The two front legs of a spraying drone lean inward going up, so a landing tries to spread them. This part ties them together and carries two small radars.

- Each leg has a tee whose branch, bored 21 mm, points at the other leg. The leg axes are 259 mm apart at this height. The branches open onto the legs, which are 20.6 mm across and lean 9° inward in the tees' plane, and end 34 mm from the leg's axis.
- An M3 screw crosses each branch 26 mm from the leg's axis, fore and aft and 20° off the horizontal.
- The radar bracket hangs on two upright M4 screws, 22 mm either side of the middle. Its saddles are hollowed for a 20.6 mm round.
- Tie load: up to 250 N. Radars: 0.2 kg.
- It is exposed to mud, stubble and fertiliser. One per aircraft.

Tees and saddles both ask for a 20.6 mm round, so a straight piece of tube is enough: 6061-T6 with a 1.5 mm wall, sawn, drilled in a jig and powder coated. Solid bar would weigh over three times as much for no use.

The load is small. At the M4 holes, 77 mm² of wall remains, and 250 N makes about 3 MPa. The wall is there for knocks and for the screws' bearing, not for the tie.

The bar is 229.8 mm long. Each end stops 14.5 mm from the leg's axis. That keeps it at least 2 mm clear of the leaning leg, so the bar can't jam between the two, and leaves 19.5 mm of it inside the branch.

The holes are 3.4 mm for the tee screws and 4.5 mm for the bracket's. The tee holes are turned 20° from the horizontal while the bracket's are upright, so one jig drills all four to keep the radars level.

The part in build123d (millimetres):

```python
"""Crossbar."""

from math import acos, atan2, cos, degrees, radians, sin, tan
from build123d import *

CLEAR = {3: 3.4, 4: 4.5, 5: 5.5, 6: 6.6}  # ISO 273 clearance holes
NOSE_LAND_Z, TAIL_LAND_Z = 303, 368
SKID_D = 20.637
SKID_WALL = 1.5
SKID_X, SKID_LEAN, SKID_TOE, LEG_RAKE = 165, 10, 1.3, 20
FOOT_D = 37
KNEE = (-288, 72)
HEEL_U = 362
CROSSBAR_Z = 188
TEE_BRANCH = 34
TEE_SEAT = 14
SADDLE_X = 22


def rod(start, way, d, length, draft=0):
    """A round bar or hole; with draft it narrows on its way."""
    plane = Plane(start, z_dir=way)
    return Solid.make_cone(d / 2, d / 2 - length * tan(radians(draft)), length, plane) if draft else Solid.make_cylinder(d / 2, length, plane)


CORNERS = [(1, -1), (-1, -1), (1, 1), (-1, 1)]  # side and end: front left, front right, rear left, rear right


def spot(place, x=0, y=0, z=0):
    return (place * Pos(x, y, z)).position


def heading(place, x, y, z):
    return spot(place, x, y, z) - place.position


SKIDS = [Pos(side * SKID_X, 0, FOOT_D / 2) * Rot(0, 0, -side * SKID_TOE) * Rot(0, -side * SKID_LEAN, 0) for side in (1, -1)]


def on_leg(end, z):
    """(u, v) of the front or rear leg's axis at the height z."""
    u, v = KNEE if end < 0 else (HEEL_U, 0)
    up = (z - FOOT_D / 2) / cos(radians(SKID_LEAN))
    return (u - end * (up - v) * tan(radians(LEG_RAKE)), up)


def leg_place(side, end):
    """Where a leg's axis meets the frame: Z up, the leg leaning away toward +X."""
    skid = SKIDS[side < 0]
    down = heading(skid, 0, end * sin(radians(LEG_RAKE)), -cos(radians(LEG_RAKE)))
    return Pos(spot(skid, 0, *on_leg(end, NOSE_LAND_Z if end < 0 else TAIL_LAND_Z))) * Rot(0, 0, degrees(atan2(down.Y, down.X)))


LEGS = [leg_place(*corner) for corner in CORNERS]
LEG_SPLAY = degrees(acos(cos(radians(LEG_RAKE)) * cos(radians(SKID_LEAN))))
LEG_AXIS = Rot(0, -LEG_SPLAY, 0)
LEG_UP = [heading(LEGS[k] * LEG_AXIS, 0, 0, 1) for k in (0, 1)]
CROSSBAR_END = spot(SKIDS[0], 0, *on_leg(-1, CROSSBAR_Z))
TEES = [Plane((side * CROSSBAR_END.X, CROSSBAR_END.Y, CROSSBAR_Z), x_dir=(-side, 0, 0), z_dir=Vector(-side, 0, 0).cross(up)).location for side,
        up in zip((1, -1), LEG_UP)]
CROSSBAR = Pos(0, CROSSBAR_END.Y, CROSSBAR_Z)
TEE_PIN_X = (0, TEE_BRANCH - 8)  # cross screws through the leg and the crossbar
CROSSBAR_HALF = round(CROSSBAR_END.X - TEE_SEAT - 0.5, 1)
TEE_PINS = [(spot(tee, x), heading(tee, 0, 0, side)) for x in TEE_PIN_X for tee, side in zip(TEES, (1, -1))]


def crossbar_holes():
    """(middle, way, diameter)"""
    return [*((at - CROSSBAR.position, way, CLEAR[3]) for at, way in TEE_PINS[2:]), *((Vector(x, 0, 0), Vector(0, 0, 1), CLEAR[4]) for x in (-SADDLE_X, SADDLE_X))]


with BuildPart() as bar:
    with BuildSketch(Plane.YZ):
        Circle(SKID_D / 2)
        Circle(SKID_D / 2 - SKID_WALL, mode=Mode.SUBTRACT)
    extrude(amount=CROSSBAR_HALF, both=True)
    add([rod(at - way * SKID_D, way, d, 2 * SKID_D) for at, way, d in crossbar_holes()], mode=Mode.SUBTRACT)

result = bar.part
```
